Needed: 400,000 a year of a pin that guides a sprung phone-clamp jaw, holds its spring and ends its stroke of 29.8 mm. All distances are from the clamp's middle, with the jaw shut. On the jaw's side the pin passes a plastic bush with a 2.7 mm hole, from 17.85 to 20.35, and is fixed for good in a plastic hole of 2.37 mm, from 20.5 to 24.75. It goes in through the bush from the far side. There its other end lies in a 4.4 mm pocket that ends 24.05 beyond the middle, and it enters a trough of the same width as the jaw opens. The compression spring, 4.2 mm outside with 0.4 mm wire, bears on the bush's inner end, is 40.9 long when shut and goes solid at 10. Two pins share a pull of 19 N that acts 18 mm to one side.

The pin has two diameters, a head and a knurled tip, and no cross holes. Cold heading forms that from wire without waste, which matters at 400,000 a year.

The shank is 2.4 mm, 0.3 mm smaller than the bush. The pull bends each pin with 19 N × 18 mm / 2 = 170 N mm, about 125 MPa, which the cold-heading steel C10C bears easily after cold forming.

A 4.2 mm head, 0.9 mm thick, holds the spring and slides in the trough with 0.2 mm of room. A small ramp under it leads it in. Next to the head the pin is 3.2 mm thick for 11.1 mm. That part centres the spring, whose bore is 3.4 mm, and its shoulder meets the bush at the end of the stroke, before the spring goes solid.

The last 4 mm are knurled to 2.55 mm. They still pass the bush, then bite into the jaw's hole, so the pin needs no nut or glue. Under the head it is 47.8 mm long.

The part in build123d (millimetres):

```python
"""Guide rod."""

from build123d import *

LEAD_IN = 0.3
ROD_D = 2.4
ROD_L = 47.8
ROD_STOP_D = 3.2
ROD_HEAD_D, ROD_HEAD_T, ROD_SEAT_D, ROD_RAMP = 4.2, 0.9, 3.9, 0.3  # a ramp leads the head into its trough
JAW_TRAVEL = 29.8
SPRING_FITTED = 40.9
ROD_STOP_L = SPRING_FITTED - JAW_TRAVEL


def polygon(points, plane=Plane.XZ):
    with BuildSketch(plane) as sketch:
        Polygon(*points, align=None)
    return sketch.sketch


def rod_profile():
    """Radius and height from under the head: the thick part guides the spring and is the opening stop."""
    head, stop, r = ROD_HEAD_D / 2, ROD_STOP_D / 2, ROD_D / 2
    return [(0, -ROD_HEAD_T), (head - 0.35, -ROD_HEAD_T), (head, 0.35 - ROD_HEAD_T), (head, -ROD_RAMP), (ROD_SEAT_D / 2, 0), (stop, 0),
            (stop, ROD_STOP_L - 0.1), (stop - 0.1, ROD_STOP_L), (r, ROD_STOP_L), (r, ROD_L - LEAD_IN), (r - 0.15, ROD_L), (0, ROD_L)]


with BuildPart() as rod:
    revolve(polygon(rod_profile()), Axis.Z)

result = rod.part
```
